Lever that seats, frees and carries a plug-in fan module. Datum: pivot axis (along y), lever shut; x into the bay, z up.

- Turns 90° outward on a 3 mm pin at the datum; a fixed 3 mm pin 14 below must end the swing.
- Bay roof 14.5 up, 1 thick, with slots from x = 3.1 to 8.2 at |y| = 8.1 to 12.3. Working in them, it must move the module by 3.2 or more against 40 N. Open, nothing may stand above z = 14. The module's own top wall, z = 10.6 to 14 and 16.8 wide, reaches out between the noses to x = 1.1.
- Room: outer face no further than x = -5.9; 24 wide above z = -52, 28.9 below -66; down to z = -112. Below z = -106.4 a fixed wall, its face at x = -3.6, stops the lever when shut. A fan of 119.6 diameter has its axis at x = 62.1, z = -50.
- Carries a latch: loop 21.6 x 27, lower edge at z = -102.5, 18.2 wide where it shows outside, rising 3.5. Two 2 mm pins at x = 2.8, z = -101 and -74, keep it in. Its spring, 3.6 across, pushes up at x = -1.6, z = -62.5.
- A torsion spring on the pivot pushes it open.
- 50 N pull; V-0; 100,000 a year.

Leverage decides the shape. The free end lies 109 below the pivot and the noses bear about 15.5 above it, so 40 N at the roof takes about 6 N of hand.

Each nose is 4.3 long and reaches 17.3 up. Its corner, at a radius of 18.6, leaves the roof at x = 11.7 instead of 7.4: 4.3 of push, or 3.5 after the slot's play. With 20 N at its tip the root sees about 8 MPa, easy for PBT-GF30 V0, which is also stiff.

A 2 mm web joins two 3 mm arms, and their inner edge follows the fan. Curved slots, 3.4 wide, end on the lower pin at 90°. The web widens from 23.4 to 28 to make room for a finger in the latch, and its window's ends stop the latch. A post seats the latch's spring, and two cross ribs stiffen the web.

It is injection moulded, with two slides for the cross holes and curved slots.

CAD program (CadQuery, mm):

```python
"""Handle. About its pivot, closed: a web between two arms that end in the noses."""

import math
import cadquery as cq

WIDTH = 136
HEIGHT = 128
WALL = 2
PLAY = 0.2
DRAFT = 0.5
RIM_SIDE = 2.1
SIDE_X = WIDTH / 2 - RIM_SIDE - PLAY  # outer face of both side walls
RIB = 1.3  # thickness of the cross ribs
PIVOT = cq.Vector(-62.1, 0, 50)
STOP_R, SWING = 14, 90  # the second hinge pin stands this far under the first, and a curved slot in each arm ends on it
PIN_D = 3
KEEPER_D = 2
HANDLE_L, HANDLE_W, ARM, END_BAR, HANDLE_RIB_PITCH = 109, 23.4, 3, 6.5, 24
GRIP_W, GRIP_Z, NECK_Z = 28, -68, -52  # it widens toward the free end, for the finger
FACE_X = -SIDE_X - WALL - PIVOT.x  # outer face of the web
TOP_Z = HEIGHT / 2 - PIVOT.z
NOSE_FROM, NOSE_TO, NOSE_H, HEEL = 3.1, 7.4, TOP_Z + 3.3, 19
HANDLE_FRONT = [(FACE_X, -HANDLE_L), (FACE_X, 7), (-3, 11), (NOSE_FROM, TOP_Z - 0.1),
                (NOSE_FROM, NOSE_H - 0.5), (NOSE_FROM + 0.5, NOSE_H)]
FINGER_W, FINGER_L, FINGER_LIP, LOOP_WALL, SLIDER_T = 18.6, 21, 3, 1.5, 7.2
LOOP_L = FINGER_L + FINGER_LIP + 2 * LOOP_WALL
TRAVEL = 3.5
BOLT_L = 5.5
BOLT_BITE = 1.6
SLIDER_Z = END_BAR - HANDLE_L
CATCH_Z = PIVOT.z + SLIDER_Z - BOLT_L + BOLT_BITE
KEEPERS = [cq.Vector(FACE_X + SLIDER_T + PLAY + KEEPER_D / 2, 0, SLIDER_Z + z + LOOP_WALL) for z in (0, LOOP_L)]
SLIDER_SPRING = dict(wire=0.5, outer=3.6, active_coils=12, free_length=16, fitted_length=13)
SPRING_AT = cq.Vector(FACE_X + WALL + PLAY + SLIDER_SPRING["outer"] / 2, 0, SLIDER_Z + LOOP_L + 0.05)
THROAT_D = 115.6
THROAT_WALL = 2


def drafted_block(x, length, taper, y0, y1, z0, z1):
    """A block between its edges at x, narrowing along x by the taper."""
    lean = 2 * length * math.tan(math.radians(taper))
    return (
        cq.Workplane("YZ", origin=(x, (y0 + y1) / 2, (z0 + z1) / 2))
        .rect(y1 - y0, z1 - z0)
        .workplane(offset=length)
        .rect(y1 - y0 - lean, z1 - z0 - lean)
        .loft()
    )


def handle_outline(grow, rise=0):
    """Seen from outside, along x, about the pivot."""
    head, grip = HANDLE_W / 2 + grow, GRIP_W / 2 + grow
    half = [(grip, -HANDLE_L - 5), (grip, GRIP_Z + rise), (head, NECK_Z + rise), (head, NOSE_H + 5)]
    return half + [(-y, z) for y, z in reversed(half)]


def handle_prism(x, grow, taper):
    """The outline from x to the heel, narrowing by the taper."""
    length = HEEL - x
    lean = -length * math.tan(math.radians(taper))
    slope = math.atan2((GRIP_W - HANDLE_W) / 2, NECK_Z - GRIP_Z)
    return (
        cq.Workplane("YZ", origin=(x, 0, 0))
        .polyline(handle_outline(grow)).close()
        .workplane(offset=length)
        .polyline(handle_outline(grow + lean, lean * math.tan(slope / 2))).close()
        .loft()
    )


def handle_holes(length):
    """It turns on one pin until its slots end on another, and grips the two that keep the slider in."""
    start = -90 - math.degrees(PLAY / STOP_R)
    inner, outer = STOP_R - PIN_D / 2 - PLAY, STOP_R + PIN_D / 2 + PLAY

    def polar(r, angle):
        return r * math.cos(math.radians(angle)), r * math.sin(math.radians(angle))

    pins = (
        cq.Workplane("XZ")
        .circle((PIN_D + PLAY) / 2)
        .pushPoints([(at.x, at.z) for at in KEEPERS])
        .circle(KEEPER_D / 2)
        .extrude(length / 2, both=True)
    )
    slot = (
        cq.Workplane("XZ")
        .moveTo(*polar(outer, start))
        .threePointArc(polar(outer, start + SWING / 2), polar(outer, start + SWING))
        .tangentArcPoint(polar(inner, start + SWING), relative=False)
        .threePointArc(polar(inner, start + SWING / 2), polar(inner, start))
        .tangentArcPoint(polar(outer, start), relative=False)
        .close()
        .extrude(length / 2, both=True)
    )
    return pins.union(slot)


back, end, deep = FACE_X + WALL, CATCH_Z - PIVOT.z + 0.8, KEEPERS[0].x + 3.5
handle = (
    cq.Workplane("XZ")
    .polyline([*HANDLE_FRONT, (NOSE_TO - 0.4, NOSE_H - 0.05), (NOSE_TO, NOSE_H - 0.5), (NOSE_TO, TOP_Z - 0.1), (HEEL - 2.5, 8.3),
               (HEEL, 3), (HEEL, -3.5), (HEEL - 4, -13), (deep, -40), (deep, end + 0.3), (back, end), (back, -HANDLE_L)])
    .close()
    .extrude(GRIP_W, both=True)
)
# the arms pass round the fan
fan = (
    cq.Workplane("XZ")
    .moveTo(-PIVOT.x, -PIVOT.z)
    .circle(THROAT_D / 2 + THROAT_WALL + 0.7)
    .extrude(GRIP_W + 1, both=True)
)
handle = handle.cut(fan)
handle = handle.intersect(handle_prism(FACE_X, 0, DRAFT))
handle = handle.cut(handle_prism(back, -ARM, -DRAFT))

# the web ends short of the top wall
web_top = HANDLE_FRONT[1][1]
handle = handle.cut(
    cq.Workplane("XY")
    .box(WALL, HANDLE_W - 2 * ARM, NOSE_H - web_top, centered=(False, True, False))
    .translate((FACE_X, 0, web_top))
)

# the window's ends stop the slider
handle = handle.cut(
    drafted_block(FACE_X, WALL, -DRAFT, -FINGER_W / 2, FINGER_W / 2, SLIDER_Z, SLIDER_Z + LOOP_L + TRAVEL + 0.04)
)

# the spring's post
seat = SPRING_AT.z + SLIDER_SPRING["fitted_length"]
handle = handle.union(drafted_block(back, SLIDER_SPRING["outer"], DRAFT, -1.7, 1.7, seat, seat + WALL))

for k in (1, 2):
    z = -k * HANDLE_RIB_PITCH
    handle = handle.union(
        drafted_block(back, 4, 1, 1 - HANDLE_W / 2, HANDLE_W / 2 - 1, z - RIB / 2, z + RIB / 2)
    )

handle = handle.cut(handle_holes(GRIP_W))

result = handle
```
